- Job: closes the bag chamber of a vacuum dock; opened by hand to change the bag, and must stay open by itself.
- Datum: centre of the dock's footprint on the floor; x right, y rearward, z up.
- Dock's rim: z 284.4, 240 × 182, corner radius 36. A notch in its left side, y −2 to 24 and 3 deep, lets a finger under this part.
- Chamber: x −67 to 108, y ±84, corner radius 22, walls 3.2 thick, rim at z 289. Its walls need support against being sucked inward.
- Foam gasket: 4.5 thick, sealing on that rim.
- Hinge: lugs 4 wide at y ±45 and ±55, with holes for 2.5 mm pins at x 116, z 288.6.
- Magnet in the dock: 10 mm across, at (−96, −20), top at z 288.7; its partner, 3 thick, belongs in this part.
- Suction: 20 kPa, about 560 N in all.
- Visible from above; top no higher than z 300.
- 150,000 a year.

The 560 N rules out a plain cover. By plate theory a 2 mm skin over the chamber would sag by 10 mm or more. I add nine ribs each way, 16 mm apart, 1.5 thick and about 7 deep. With the load shared both ways, a rib with its strip of skin carries 0.16 × 169² / 8 = 571 N mm, about 17 MPa at its edge.

The ribs reach 4 mm into the chamber and end about 0.5 mm from its walls. When suction draws the walls in, the rib ends prop them.

The skin's underside is at z 292, 3 mm above the chamber's rim, so the gasket is squeezed by 1.5 mm. The top is at z 294, with a sloping facet on the left.

I injection mould it in flame-retardant ABS with a fine grain on its outer face, because ribs three quarters as thick as the skin leave sink marks that a polish would show; two slides form the pin holes. Blocks beside the lugs hold the pins. A heel 3.6 mm behind the hinge axis stops the lid at 95°, just past upright, so it stays open. A ring holds the magnet.

The part in build123d (millimetres):

```python
"""Dock lid."""

from build123d import *

WALL = 2.0
DRAFT = 0.6
CORNER_R = WALL / 2  # inside corners between walls
DOCK_W = 240.0
DOCK_D = 182.0
DOCK_H = 294.0
DOCK_R = 36.0
CHAMBER = (-67.0, 108.0, -84.0, 84.0)
CHAMBER_R = 22.0
CHAMBER_WALL = 3.2
LID_Z = 284.6
LID_EDGE_Z = 291.0
LID_CHAMFER = 1.5
LID_FACET = 16.0
HINGE_X = 116.0
HINGE_Z = 288.6
HINGE_Y = 50.0
HINGE_W = 14.0
HINGE_PIN = (2.5, 30.0)
MAGNET_AT = (-96.0, -20.0)
MAGNET = (10.0, 3.0)


def rect(x0, x1, y0, y1, r=0.0):
    with BuildSketch() as sketch:
        with Locations(((x0 + x1) / 2, (y0 + y1) / 2)):
            RectangleRounded(abs(x1 - x0), abs(y1 - y0), r) if r else Rectangle(abs(x1 - x0), abs(y1 - y0))
    return sketch.sketch


def rects(points, w, h, r=0.0):
    with BuildSketch() as sketch:
        with Locations(*points):
            RectangleRounded(w, h, r) if r else Rectangle(w, h)
    return sketch.sketch


def discs(points, d):
    with BuildSketch() as sketch:
        with Locations(*points):
            Circle(d / 2)
    return sketch.sketch


def disc(d, at=(0, 0)):
    return discs([at], d)


def drafted(sketch, z0, z1, draft=DRAFT, on=Plane.XY, r=0.0):
    with BuildPart() as feature:
        extrude(sketch, amount=abs(z1 - z0), dir=(0, 0, 1), taper=draft)
        if r:
            fillet(feature.edges().group_by(Axis.Z)[-1], r)
    return on.location * Pos(0, 0, z0) * (feature.part if z1 > z0 else feature.part.mirror(Plane.XY))


def pad(sketch, z0, z1, draft=DRAFT, on=Plane.XY, r=0.0):
    add(drafted(sketch, z0, z1, draft, on, r))


def pocket(sketch, z0, z1, draft=DRAFT, on=Plane.XY, r=0.0):
    add(drafted(sketch, z0, z1, draft, on, r), mode=Mode.SUBTRACT)


def bores(points, d, z0, z1, draft=0.0, on=Plane.XY, r=0.0):
    pocket(discs(points, d), z0, z1, draft, on, r)


ALONG_Y = Plane.XZ


def dock_plan(inset=0.0, left=None):
    return rect(-DOCK_W / 2 + (left or inset), DOCK_W / 2 - inset, -DOCK_D / 2 + inset, DOCK_D / 2 - inset, DOCK_R - inset)


MAGNET_Z = DOCK_H - WALL - MAGNET[1]


def chamber_plan(inset):
    x0, x1, y0, y1 = CHAMBER
    return rect(x0 + inset, x1 - inset, y0 + inset, y1 - inset, CHAMBER_R - inset)


KNUCKLE_D, HINGE_PIN_Y = 2 * (HINGE_Z - LID_Z) - 0.1, HINGE_Y - HINGE_W / 2 - 4.5


def lid_sections(depth):
    """Rim, edge and top of the lid, this deep under its skin."""
    plans = {LID_Z: dock_plan(depth), LID_EDGE_Z - 0.9 * depth: dock_plan(depth + 0.1), DOCK_H - depth: dock_plan(LID_CHAMFER + 0.7 * depth, LID_FACET + 0.35 * depth)}
    return [Plane.XY.offset(z) * plan for z, plan in plans.items()]


axis, (x0, x1, y0, y1) = (HINGE_X, HINGE_Z), CHAMBER
middle, steps = (x0 + x1) / 2, [16 * (k - 4) for k in range(9)]
with BuildPart() as lid:
    loft(lid_sections(0), ruled=True)
    room = loft(lid_sections(WALL), ruled=True, mode=Mode.PRIVATE)
    add(room.fillet(CORNER_R, [edge for edge in room.edges() if edge.bounding_box().size.Z < 0.1 and edge.center().Z > LID_Z + 1]), mode=Mode.SUBTRACT)
    # ribs carry the 560 N that 20 kPa of suction put on it, and their ends prop the chamber's rim
    grid = rects([(middle + x, 0) for x in steps], 1.5, y1 - y0) + rects([(middle, y) for y in steps], x1 - x0, 1.5)
    add(drafted(grid, DOCK_H - WALL + 0.3, LID_Z + 0.1) & drafted(chamber_plan(CHAMBER_WALL + 0.45), DOCK_H, LID_Z))
    pad(disc(MAGNET[0] + 2.6, MAGNET_AT) - disc(MAGNET[0] + 0.15, MAGNET_AT), DOCK_H - WALL + 0.3, MAGNET_Z, 0)
    pad(rects([(HINGE_X - 0.7, side * (HINGE_Y + end * (HINGE_W / 2 + 2.3))) for side in (1, -1) for end in (1, -1)], 6, 4), DOCK_H - WALL + 0.3, LID_Z + 0.6)
    pocket(rects([(HINGE_X + 2, side * HINGE_Y) for side in (1, -1)], 8, HINGE_W + 0.7), LID_Z, DOCK_H - WALL - 0.1)
    # the open lid stands on this heel, 3.6 mm behind its pins
    pad(rect(DOCK_W / 2 - 1.8, DOCK_W / 2 - 0.1, HINGE_W - HINGE_Y, HINGE_Y - HINGE_W), LID_EDGE_Z, HINGE_Z + 4)
    pocket(rect(HINGE_X, HINGE_X + 6, LID_Z - 1, HINGE_Z) - disc(KNUCKLE_D, axis), -100, 100, 0, ALONG_Y)
    for side in (1, -1):
        bores([axis], HINGE_PIN[0] - 0.04, side * (HINGE_PIN_Y - 0.5), side * 100, on=ALONG_Y)

result = lid.part
```
